- Closes the top of a racing quadcopter's body and steadies the camera's two side cheeks.
- Datum: craft centre, x left, y aft, z = 0 at the plate's underside.
- Three posts below, each with an M3 screw from above: (±18.4, −23.1) and (0, 30).
- Cheek tabs, 1.5 × 5 mm, 1.5 mm high: centred at (±14.75, −33), long side fore and aft.
- Camera pivot at y = −31, z = −15. Tilted 45° up, its 14 mm lens rises through the plate's level from about y = −36 forward.
- A 36 mm square radio board lies below the centre. Its module needs air.
- Load: a thumb on the lens brings up to 15 N to each tab, fore and aft or upward.
- Carbon-fibre sheet can't be had; mass should be low.
- Quantity: 2,000 a year.

Three posts and two tabs fix five points, and the plate is little more than the links between them. It is routed from 1.5 mm phenolic laminate, as thick as the tabs are high, so these end flush.

The front spreads to 46.4 mm to reach both front posts. Behind them it narrows to a spine, 9.8 mm wide at its narrowest, so that air reaches the radio module from both sides. The spine has a 1.1 mm slit along its middle.

A notch 19.6 mm wide is open to the nose, so the 14 mm lens can rise through it at full tilt. The prongs on either side hold the cheeks.

The tab slots have 0.2 mm play. Small round reliefs at their corners let square tabs seat in a routed slot. Only about 1 mm of sheet remains outside each slot's front corner; this is the plate's weakest place and needs a load test.

The model, in CadQuery:

```python
"""Top plate."""

import math
import cadquery as cq

ARM_ANGLE = 51.5  # from the lateral axis
BOLT_R = 29.5  # centre to the outer arm bolt
M3_CLEAR = 3.2
PLATE_T = 1.5
SLIT_W, SLIT_FROM, SLIT_TO = 1.1, -12, 22
TAB_L = 5
TAB_Y = -33
TAB_PLAY = 0.2
DOGBONE_D, DOGBONE_IN = 1, 0.3
REAR_STANDOFF_Y = 30
CHEEK_GAP = 28  # standard 28 mm camera mount


def on_arm(along, across=0):
    """A place on the rear left arm, in the frame's x and y; across counts toward the centre line."""
    a = math.radians(ARM_ANGLE)
    return along * math.cos(a) - across * math.sin(a), along * math.sin(a) + across * math.cos(a)


QUARTERS = [(1, -1), (-1, -1), (-1, 1), (1, 1)]  # front left, front right, rear right, rear left
BOLT_X, BOLT_Y = on_arm(BOLT_R)
BOLT_HOLES = [(sx * BOLT_X, sy * BOLT_Y) for sx, sy in QUARTERS]
STANDOFFS = [*BOLT_HOLES[:2], (0, REAR_STANDOFF_Y)]
TAB_X = (CHEEK_GAP + PLATE_T) / 2
TOP_EDGE = [(7.4, 37, 6.8), (4.1, -11, 17), (23.2, -19.4, 4.6), (23.2, -25.8, 4.6), (18.6, -29.4, 6), (14.8, -42.6, 1.5), (9.8, -42.6, 1.5), (9.8, -28.6, 9.7)]


def outline(corners):
    """A closed wire of straight edges between rounded corners."""
    points, arcs = [cq.Vector(x, y) for x, y, _ in corners], []
    for k, (corner, (*_, radius)) in enumerate(zip(points, corners)):
        back, ahead = (points[k - 1] - corner).normalized(), (points[(k + 1) % len(points)] - corner).normalized()
        half = back.getAngle(ahead) / 2
        leg, crown = radius / math.tan(half), radius / math.sin(half) - radius
        arcs.append((corner + back * leg, corner + (back + ahead).normalized() * crown, corner + ahead * leg))
    sketch = cq.Workplane("XY").moveTo(arcs[-1][2].x, arcs[-1][2].y)
    for start, middle, end in arcs:
        sketch = sketch.lineTo(start.x, start.y).threePointArc((middle.x, middle.y), (end.x, end.y))
    return sketch.close()


def both_sides(half):
    return half + [(-x, y, r) for x, y, r in reversed(half)]


def dogbones():
    """Corner reliefs of the two cheek slots."""
    dx, dy = (PLATE_T + TAB_PLAY) / 2 - DOGBONE_IN, (TAB_L + TAB_PLAY) / 2 - DOGBONE_IN
    return [(side * TAB_X + sx * dx, TAB_Y + sy * dy) for side in (1, -1) for sx, sy in QUARTERS]


plate = (
    outline(both_sides(TOP_EDGE))
    .extrude(PLATE_T)
    .faces(">Z")
    .workplane(origin=(0, 0, PLATE_T))
    .pushPoints(STANDOFFS)
    .hole(M3_CLEAR)
    .pushPoints([(0, (SLIT_FROM + SLIT_TO) / 2)])
    .slot2D(SLIT_TO - SLIT_FROM, SLIT_W, 90)
    .cutThruAll()
    .pushPoints([(TAB_X, TAB_Y), (-TAB_X, TAB_Y)])
    .rect(PLATE_T + TAB_PLAY, TAB_L + TAB_PLAY)
    .cutThruAll()
    .pushPoints(dogbones())
    .hole(DOGBONE_D)
)

result = plate
```
